Between shifts a worn lifting aid of up to 3 kg hangs in a locker. It needs something to hang by, at the top of its back panel.

- Hook: up to 8 mm thick.
- The back panel is cloth over foam, with a straight top edge. A rigid plate covers the cloth from 18 mm below that edge downward, with a gap of 1 mm between them.
- The loop sits behind the wearer's neck: nothing hard, and no more than 45 mm above the edge.
- It must stand open enough to find the hook with one hand.
- Daily use, sweat, washing by hand.
- 200 a year.

Thirty newtons is little for webbing, so handling decides the shape. The loop is one strip, 20 mm wide, 1 mm thick and about 116 mm long, cut straight and sewn to the panel's cloth. Webbing stays soft behind the neck.

The front leg starts 30 mm below the panel's edge. Its last 12 mm run under the rigid plate, where one layer just fills the 1 mm gap. Two layers wouldn't fit, so the return leg stops 8 mm below the edge, 10 mm clear of the plate.

At the top the strip turns on a 5 mm radius, which leaves an eye 9 mm wide inside and about 20 mm tall for the 8 mm hook. The legs come together again below the eye and lie on each other for 22 mm, so the seam there keeps the eye open. The loop stands about 36 mm above the edge.

CAD program (CadQuery, mm):

```python
"""Hanging loop. z counts up from the wearer's hip axis and y to the rear: the panel's top edge is at z = 422, the outer face of its cloth at y = 132.5."""

import math
import cadquery as cq

WEB_T = 1
CLOTH_T = 0.5
HITCH_TUCK = 35
LEG_GAP = 0.05
BACK_Y = 132
HANGER_W, HANGER_Z = 20, (392, 452)
PLATE_Y = BACK_Y + CLOTH_T + WEB_T
LOOP_R = 5  # to the middle layer of the webbing
TAIL = 22


def sin(angle):
    return math.sin(math.radians(angle))


def cos(angle):
    return math.cos(math.radians(angle))


def polar(centre, radius, angle):
    return centre[0] + radius * cos(angle), centre[1] + radius * sin(angle)


slant = (2 * LOOP_R * cos(HITCH_TUCK) - WEB_T - LEG_GAP) / sin(HITCH_TUCK)
inner, outer = LOOP_R - WEB_T / 2, LOOP_R + WEB_T / 2

# centres of the loop and of the fold that lays the tail on the leg, as y, z
loop = (PLATE_Y - WEB_T / 2 + LOOP_R, HANGER_Z[1])
tuck = (
    PLATE_Y + LEG_GAP + WEB_T / 2 + LOOP_R,
    HANGER_Z[1] - 2 * LOOP_R * sin(HITCH_TUCK) - slant * cos(HITCH_TUCK),
)
tail_z = tuck[1] - TAIL

result = (
    cq.Workplane("YZ")
    .moveTo(PLATE_Y - WEB_T, HANGER_Z[0])
    .lineTo(*polar(loop, outer, 180))
    .threePointArc(polar(loop, outer, 90), polar(loop, outer, -HITCH_TUCK))
    .lineTo(*polar(tuck, inner, 180 - HITCH_TUCK))
    .threePointArc(polar(tuck, inner, 180 - HITCH_TUCK / 2), polar(tuck, inner, 180))
    .lineTo(PLATE_Y + LEG_GAP + WEB_T, tail_z)
    .lineTo(PLATE_Y + LEG_GAP, tail_z)
    .lineTo(*polar(tuck, outer, 180))
    .threePointArc(polar(tuck, outer, 180 - HITCH_TUCK / 2), polar(tuck, outer, 180 - HITCH_TUCK))
    .lineTo(*polar(loop, inner, -HITCH_TUCK))
    .threePointArc(polar(loop, inner, 90), polar(loop, inner, 180))
    .lineTo(PLATE_Y, HANGER_Z[0])
    .close()
    .extrude(HANGER_W / 2, both=True)
)
```
